- The still side of a spring-applied brake: the lined disc is pressed against this plate.
- Clamping force 159 N, on a lining ring 29 to 34 mm across; friction torque 1.0 N m on this face.
- Supported on three sleeves, 4.5 mm across, at 20.25 mm radius, 30, 150 and 270 degrees from +x. M2.5 screws pass through into them from the front.
- The disc's boss, 26.8 mm across, turns in the middle and reaches 3.1 mm forward of the friction face.
- Leads in sleevings run over the top, 18 mm above the axis.
- Housing bore 49 mm. From the friction face forward, 7.8 mm are free for the plate and its 2.5 mm screw heads.
- Dry, warm air; flatness matters, since it affects release.
- 10,000 pieces a year.

This is a flat ring that must stay flat, so it is blanked from DC01, ground and nickel-plated.

A 28 mm bore clears the turning boss by more than 0.5 mm a side and still backs the whole lining. The outside is 46 mm, with a flat at 17.8 mm that keeps it under the leads.

That flat leaves the ring only 3.8 mm wide, midway between two sleeves. Taken as a plain beam held at both ends, 35 mm long with 53 N on it, the middle sees 53 × 35 / 24 = 77 N mm. At 2.8 mm thick that is about 16 MPa, and the drilled ends, with twice the moment on 6.1 mm of width, see about 19 MPa, so stiffness rather than strength sets the thickness. With the screw heads it uses 5.3 of the 7.8 mm.

The three 2.9 mm screw holes leave 1.3 mm to the rim. Punched that close they would bulge the edge, so they are drilled in a jig.

The model, in FreeCAD:

```python
"""Brake fixed plate."""

import math

import FreeCAD as App
import Part
from FreeCAD import Vector

M25_CLEAR = 2.9
BRAKE_D = 46
BRAKE_PLATE_FLAT = 17.8
SLEEVE_PCD = 40.5
BRAKE_BOLTS = (30, 150, 270)
FIXED_T = 2.8
FIXED_BORE = 28


def brake_outline(flat):
    """Round, with a flat on top for the leads."""
    radius = BRAKE_D / 2
    corner = 3
    # centre of the right corner arc, tangent to the flat and to the round
    cy = flat - corner
    cx = math.sqrt((radius - corner) ** 2 - cy ** 2)
    start = math.atan2(cy, cx)
    middle = (start + math.pi / 2) / 2

    x_round, y_round = radius * math.cos(start), radius * math.sin(start)
    x_mid, y_mid = cx + corner * math.cos(middle), cy + corner * math.sin(middle)

    edges = [
        Part.Arc(Vector(x_round, y_round, 0), Vector(x_mid, y_mid, 0), Vector(cx, flat, 0)).toShape(),
        Part.LineSegment(Vector(cx, flat, 0), Vector(-cx, flat, 0)).toShape(),
        Part.Arc(Vector(-cx, flat, 0), Vector(-x_mid, y_mid, 0), Vector(-x_round, y_round, 0)).toShape(),
        Part.Arc(Vector(-x_round, y_round, 0), Vector(0, -radius, 0), Vector(x_round, y_round, 0)).toShape(),
    ]
    return Part.Face(Part.Wire(edges))


plate = brake_outline(BRAKE_PLATE_FLAT).extrude(Vector(0, 0, FIXED_T))
holes = [Part.makeCylinder(FIXED_BORE / 2, FIXED_T + 2, Vector(0, 0, -1))]
for angle in BRAKE_BOLTS:
    a = math.radians(angle)
    pos = Vector(SLEEVE_PCD / 2 * math.cos(a), SLEEVE_PCD / 2 * math.sin(a), -1)
    holes.append(Part.makeCylinder(M25_CLEAR / 2, FIXED_T + 2, pos))

result = plate.cut(holes)
Part.show(result)
```
